Front cover of an air cylinder: it closes the barrel, guides the rod and feeds air. Its outer face is z = 0, with the barrel toward +z.

- Barrel: bore 63 with a lead-in 2.5 long, outside 70, end at z = 31. The piston stops at z = 37.5.
- Four M10 tie rods on a 64 square, 6 kN each. Nuts 8 high on 2.2 washers must end at z = -0.5, where a foot rests. Socket 24 across.
- The foot leaves a 41 mm opening round the rod.
- Rod 20; bush 20 x 26 x 15; rod seal 20 x 28 x 4.8, its wiping lip reaching out to 6.3.
- A 25 mm cushion ring enters to z = 14.5, through a floating seal 25 x 34 x 5.
- G3/8 port on top at z = 17; M6 x 0.75 cushion needle from one side, seat 3. Its head, 8.9 across and 7.3 long with an O-ring 6.5 x 1.5, has a rim 9.9 across and 0.8 long at its outer face and lies 4 deep when shut; from the head's outer face the thread ends at 16 and the cone seats at 20.5. A snap ring of 0.8 wire for a 10 mm bore stops the rim three turns from shut and so keeps the needle in.
- Proof pressure 15 bar. Width up to 95.
- 10,000 a year.

So many pockets, recesses and bosses in one piece, 10,000 times a year, call for die casting in aluminium A380. Only the nose, bush seat, spigot, collar face, seal grooves, top face, port, needle bore and air passages are machined.

The body is 85 mm square. Pockets 18.5 deep leave walls and ribs 2 to 3 mm thick at the outer face, so the metal freezes evenly. The tie-rod holes are 10.6 mm under the washers and wider behind a 2 mm land, for the same reason. Sides have 1 degree of draft and cores 2.

The nut recesses are 9.7 deep: 2.2 + 8 - 0.5. Their roots have a 3 mm radius because the rods load the corners there.

The nose is 40 mm across, inside the foot's opening. The bush seats against a 2.5 mm web, with the rod seal's groove beyond it. The 8 mm air passage is set 2 mm toward the piston, which leaves 1 mm to the bush. A 2.5 mm bypass runs from the spigot's face to the needle.

CAD program (build123d, mm):

```python
"""Rod cover."""

import math
from build123d import *

TUBE_OD = 70
COVER_W, COVER_R, BODY_T, COVER_T = 85, 10.5, 24, 31
DRAFT, CORE_DRAFT = 1, 2  # degrees from the parting at BODY_T
STOCK, PORT_STOCK = 0.5, 0.6  # on the turned faces of the casting; on the top, which is milled flat as the port's seat
TIE_PITCH, TIE_HOLE = 64, 10.6  # the cored holes are narrowest under the washers
TIE_RELIEF, TIE_LAND = 12.5, 2  # and are opened behind that land, or the corners freeze porous
RECESS_R, RECESS_WALL = 12.5, 2  # nut recesses, about each tie rod, for a socket spanner 24 across
RECESS_LIP, RECESS_ROOT = 10, 3  # blunt lips on a wide root keep the cast corners under yield at the tie rods' preload
NUT_PROUD = 0.5  # even a low nut stands out of its recess, so each foot is clamped flat between nuts
WALL, RIB, POCKET_DEPTH, POCKET_R, FLOOR_R, HUB_D = 3, 3, 18.5, 1.5, 0.8, 41  # the pockets' corners are rounded
NOSE_D, NOSE_L = 40, 10
SPIGOT_D, SPIGOT_L = 62.9, 6.5
GASKET_GROOVE = (60.6, 33.6, 2.1)  # each groove: floor diameter, start and width; this one for an O-ring 60 x 1.5, past the tube's lead-in
HOLLOW_ID, HOLLOW_OD, HOLLOW_RIB = 43, 55, 8  # cored out of the spigot
CUSHION_BORE = 30
CUSHION_GROOVE = (35.5, 30.1, 5.6)
ROD_HOLE = 23  # the wiping lip stands free in it and sheds its dirt
ROD_SEAL_GROOVE = (28, -8.5, 5)
BUSH_OD = 26
BUSH_L = 15
BUSH_AT = -1
PORT_D = 16.66
PORT_AT = 17
PORT_THREAD, PORT_MOUTH, PORT_DRILL, PORT_DEPTH = 16.5, 17.2, 15.25, 25  # 12.5 of full thread and the tap's lead
PASSAGE, PASSAGE_OFF = 8, 2  # set off toward the piston, clear of the bush
PORT_BOSS_D, PORT_PAD_W, PORT_PAD_H, BOSS_R = 23, 26, 5, 0.5  # the bosses' roots are rounded
VALVE_AT, VALVE_BOSS_D, VALVE_MOUTH = 23, 14, 10
VALVE_BORE, MOUTH_DEPTH, LEAD_ANGLE = 9, 5.2, 60  # the O-ring passes clear of the retaining ring's groove, then up a lead-in into its bore
VALVE_THREAD, VALVE_DRILL, SEAT_DEPTH, SEAT_D = 22.5, 5.25, 24.5, 3  # the tap runs three pitches past the shut needle's thread
BYPASS_D, BYPASS_DEPTH = 2.5, 22
SNAP_DEPTH = 1.4
SNAP_WIRE = 0.8
SNAP_SLOT = 1
NEEDLE_HEAD_L = 7.3
NEEDLE_D = 6
SHUT_DEPTH = 4
OVERRUN = 0.3  # forced so far past shut, the head lands on the bore's floor and spares the seat
RING_D = 25
NUT_H = 8
LOCK_T = 2.2
SPIGOT_END = COVER_T + SPIGOT_L
RECESS_DEPTH = LOCK_T + NUT_H - NUT_PROUD
VALVE_BORE_DEPTH = SHUT_DEPTH + NEEDLE_HEAD_L + OVERRUN
UP = (Align.CENTER, Align.CENTER, Align.MIN)


def tan(degrees):
    return math.tan(math.radians(degrees))


def revolved(*outline):
    """A solid about z from its outline, given as (diameter, z)."""
    with BuildPart() as solid:
        with BuildSketch(Plane.XZ):
            Polygon(*[(d / 2, z) for d, z in outline], align=None)
        revolve(axis=Axis.Z)
    return solid.part


def ring(inner, outer, start, width):
    return revolved((inner, start), (outer, start), (outer, start + width), (inner, start + width))


def cone(d, start, end, draft):
    """A drafted round, d across at its start, that narrows toward its end."""
    return revolved((0, start), (d, start), (d - 2 * abs(end - start) * tan(draft), end), (0, end))


def core(outline, depth, root=FLOOR_R):
    """A drafted pocket with a rounded floor, as the die forms it."""
    with BuildPart() as pocket:
        extrude(outline, depth, taper=CORE_DRAFT)
        fillet(pocket.edges().group_by(Axis.Z)[-1 if depth > 0 else 0], root)
    return pocket.part


def port_face(stock=0):
    return Plane((0, COVER_W / 2 + stock, PORT_AT), x_dir=(1, 0, 0), z_dir=(0, 1, 0))


def valve_face(side):
    return Plane((side * COVER_W / 2, 0, VALVE_AT), x_dir=(0, 1, 0), z_dir=(side, 0, 0))


def cover_casting(side, floor):
    """The die casting without its nose. The needle is on the side x = side; the cushion bore ends at z = floor."""
    top, corners = SPIGOT_END + STOCK, PolarLocations(TIE_PITCH / math.sqrt(2), 4, start_angle=45)
    with BuildSketch(Plane.XY.offset(BODY_T)) as outline:
        with Locations((0, PORT_STOCK / 2)):
            RectangleRounded(COVER_W, COVER_W + PORT_STOCK, COVER_R)
    with BuildPart() as bosses:
        with BuildSketch(port_face(PORT_STOCK)):
            Circle(PORT_BOSS_D / 2)
            Rectangle(PORT_BOSS_D, BODY_T - PORT_AT, align=(Align.CENTER, Align.MAX))
        extrude(amount=-COVER_W / 2)
        with BuildSketch(port_face(PORT_STOCK)):
            with Locations((0, PORT_AT - BODY_T)):
                SlotOverall(PORT_PAD_W, 2 * PORT_PAD_H)
        extrude(amount=(GASKET_GROOVE[0] - COVER_W) / 2 - PORT_STOCK - 1)  # into the spigot's wall
        with BuildSketch(valve_face(side)):
            Circle(VALVE_BOSS_D / 2)
        extrude(amount=COVER_W / 2, both=True)
        extrude(outline.sketch, BODY_T, both=True, taper=DRAFT, mode=Mode.INTERSECT)
    with BuildPart() as cover:
        extrude(outline.sketch, -BODY_T, taper=DRAFT)
        add(cone(TUBE_OD, BODY_T, COVER_T + STOCK, DRAFT))  # collar
        fillet(cover.edges(Select.LAST).sort_by(Axis.Z)[0], FLOOR_R)
        add(cone(SPIGOT_D + 2 * STOCK, COVER_T + STOCK, top, DRAFT))
        fillet(cover.edges(Select.LAST).sort_by(Axis.Z)[0], FLOOR_R)
        with BuildSketch(mode=Mode.PRIVATE) as recesses:  # for the nuts, open to both sides of each corner
            with corners:
                Circle(RECESS_R)
                with PolarLocations(RECESS_R, 2, start_angle=-45, angular_range=180):
                    Rectangle(2 * RECESS_R, 2 * RECESS_LIP)
        add(core(recesses.sketch, RECESS_DEPTH, RECESS_ROOT), mode=Mode.SUBTRACT)
        with BuildSketch(mode=Mode.PRIVATE) as pockets:  # four pockets between hub, ribs and walls
            Rectangle(COVER_W - 2 * WALL, COVER_W - 2 * WALL)
            Circle(HUB_D / 2, mode=Mode.SUBTRACT)
            for turn in (45, -45):
                Rectangle(2 * COVER_W, RIB, rotation=turn, mode=Mode.SUBTRACT)
            with corners:
                Circle(RECESS_R + RECESS_WALL, mode=Mode.SUBTRACT)  # thin, and round all the way to the outer wall, or the corner freezes porous
            fillet(pockets.vertices().filter_by(lambda v: abs(v.Y) > 1), POCKET_R)
        add(core(pockets.sketch, POCKET_DEPTH), mode=Mode.SUBTRACT)
        with BuildSketch(Plane.XY.offset(top), mode=Mode.PRIVATE) as hollow:
            Circle(HOLLOW_OD / 2)
            Circle(HOLLOW_ID / 2, mode=Mode.SUBTRACT)
            with Locations((side * HOLLOW_OD / 2, 0)):
                Rectangle(HOLLOW_OD / 2, HOLLOW_RIB, mode=Mode.SUBTRACT)  # the rib carries the bypass
            fillet(hollow.vertices().filter_by(lambda v: abs(v.Y) > 1), POCKET_R)
        add(core(hollow.sketch, BODY_T - top), mode=Mode.SUBTRACT)
        add(bosses.part)
        fillet(cover.edges(Select.NEW), BOSS_R)
        with BuildSketch(Plane.XY.offset(top), mode=Mode.PRIVATE) as cushion_bore:
            Circle(CUSHION_BORE / 2)
        add(core(cushion_bore.sketch, floor - top), mode=Mode.SUBTRACT)
        with corners:
            add(cone(TIE_HOLE, RECESS_DEPTH, BODY_T, -CORE_DRAFT), mode=Mode.SUBTRACT)
            add(cone(TIE_RELIEF, BODY_T, RECESS_DEPTH + TIE_LAND, CORE_DRAFT), mode=Mode.SUBTRACT)
    return cover.part


def rod_cover_casting():
    with BuildPart() as cover:
        add(cover_casting(-1, BUSH_AT + BUSH_L))
        add(cone(HUB_D, 0, -NOSE_L - STOCK, DRAFT))
    return cover.part


SPIGOT = [(SPIGOT_D - 0.8, SPIGOT_END), (SPIGOT_D, SPIGOT_END - 0.4), (SPIGOT_D, COVER_T), (TUBE_OD + 1, COVER_T)]
VALVE_LEAD = (VALVE_MOUTH - VALVE_BORE) / 2 / tan(LEAD_ANGLE / 2)


def machined_cover(casting, side):
    with BuildPart() as cover:
        add(casting)
        add(revolved((0, SPIGOT_END), *SPIGOT, (TUBE_OD + 1, SPIGOT_END + 1), (0, SPIGOT_END + 1)), mode=Mode.SUBTRACT)
        add(ring(GASKET_GROOVE[0], TUBE_OD, *GASKET_GROOVE[1:]), mode=Mode.SUBTRACT)
        add(ring(0, *CUSHION_GROOVE), mode=Mode.SUBTRACT)
        with Locations(port_face()):
            Box(COVER_W, COVER_W, 2 * PORT_STOCK, align=UP, mode=Mode.SUBTRACT)
            CounterSinkHole(PORT_D / 2, PORT_MOUTH / 2, PORT_THREAD, 90)
            Hole(PORT_DRILL / 2, PORT_DEPTH)
            with Locations((0, -PASSAGE_OFF)):
                Hole(PASSAGE / 2, COVER_W / 2 - RING_D / 2)
        with Locations(valve_face(side)):
            add(revolved((0, 0), (VALVE_MOUTH, 0), (VALVE_MOUTH, -MOUTH_DEPTH), (VALVE_BORE, -MOUTH_DEPTH - VALVE_LEAD),
                         (VALVE_BORE, -VALVE_BORE_DEPTH), (0, -VALVE_BORE_DEPTH)), mode=Mode.SUBTRACT)
            Hole(NEEDLE_D / 2, VALVE_THREAD)
            Hole(VALVE_DRILL / 2, SEAT_DEPTH)
            Hole(SEAT_D / 2, COVER_W / 2 - RING_D / 2)
            add(ring(0, VALVE_MOUTH + SNAP_WIRE, -SNAP_DEPTH - SNAP_SLOT / 2, SNAP_SLOT), mode=Mode.SUBTRACT)
        with Locations((side * (COVER_W / 2 - BYPASS_DEPTH), 0, SPIGOT_END)):
            Hole(BYPASS_D / 2, SPIGOT_END - VALVE_AT)
    return cover.part


NOSE = [(NOSE_D - 0.6, -NOSE_L), (NOSE_D, 0.3 - NOSE_L), (NOSE_D, 0), (HUB_D + 1, 0)]
BUSH_SEAT = [(BUSH_OD + 0.7, BUSH_AT + BUSH_L), (BUSH_OD, BUSH_AT + BUSH_L - 1), (BUSH_OD, BUSH_AT), (ROD_HOLE, BUSH_AT), (ROD_HOLE, -NOSE_L - 1)]

with BuildPart() as cover:
    add(machined_cover(rod_cover_casting(), -1))
    add(revolved((0, -NOSE_L), *NOSE, (HUB_D + 1, -NOSE_L - 1), (0, -NOSE_L - 1)), mode=Mode.SUBTRACT)
    add(revolved((0, BUSH_AT + BUSH_L), *BUSH_SEAT, (0, -NOSE_L - 1)), mode=Mode.SUBTRACT)
    add(ring(0, *ROD_SEAL_GROOVE), mode=Mode.SUBTRACT)

result = cover.part
```
